On the undriven side of a tilting underwater camera, a steel pin of 8 mm turns in a fixed aluminium cheek, and this part is the bearing between them. From the cheek's outer face as zero, the cheek is 8 mm thick with an 18 mm bore, the moving cradle's side lies at 9 mm, and the pin starts at -2 mm and runs on into the cradle; a float stands at -4 mm, and the cheek offers a flat face 30 mm across round the bore. The camera swings through 150 degrees at up to 48 degrees a second, always wet, in silt and salt, and loads the bearing with 16 N at most in air. It must also keep the cradle from rubbing on the cheek. We need 60 a year.

Slow swings under 16 N, in water and without grease, suit a plain plastic bearing. Acetal hardly swells in water and turns cleanly, and it cannot rust as a ball bearing would.

The outside is 18.06 mm, a light press in the 18 mm bore, so it needs no other fixing. I bore it 8.2 mm: the press closes it a little, and silt still needs room to pass.

A 24 mm flange, 0.8 mm thick, fills the 1 mm gap between cheek and cradle and leaves 0.2 mm of end play. The cradle then rubs on plastic, and the flange is trapped, so the bush cannot creep out inward.

At the outside it stands 2 mm proud, level with the pin's end. That gives 10.8 mm of bearing length and a pressure of 16 / (8 x 10.8) = 0.2 MPa. Chamfers on the outer end start the press.

The part in build123d (millimetres):

```python
"""Idler bush."""

from build123d import *

CRADLE_X = 52
CHEEK_X = 53
CHEEK_T = 8
CHEEK_BORE = 18
PIVOT_D = 8


def outline(corners, on=Plane.XY):
    """A flat outline through corners (x, y, radius)."""
    with BuildSketch(on) as sketch:
        with BuildLine():
            Polyline(*[c[:2] for c in corners], close=True)
        make_face()
        for x, y, *radius in corners:
            if radius and radius[0]:
                fillet(sketch.vertices().sort_by_distance((x, y, 0))[0], radius[0])
    return sketch.sketch


def section(*corners):
    """The half section of a round piece through corners (diameter, z, chamfer)."""
    plain, points = [Vector(c[0] / 2, c[1]) for c in corners], []
    for k, (corner, here) in enumerate(zip(corners, plain)):
        neighbours = plain[k - 1], plain[(k + 1) % len(plain)]
        points += [here + (p - here).normalized() * corner[2] for p in neighbours] if corner[2:] else [here]
    return outline([(p.X, p.Y) for p in points], Plane.XZ)


with BuildPart() as part:
    face = CHEEK_T + CHEEK_X - CRADLE_X - 0.2       # the flange is caught between cheek and cradle
    revolve(section((PIVOT_D + 0.2, -2, 0.3), (CHEEK_BORE + 0.06, -2, 0.5), (CHEEK_BORE + 0.06, CHEEK_T), (24, CHEEK_T), (24, face), (PIVOT_D + 0.2, face, 0.3)), Axis.Z)

result = part.part
```
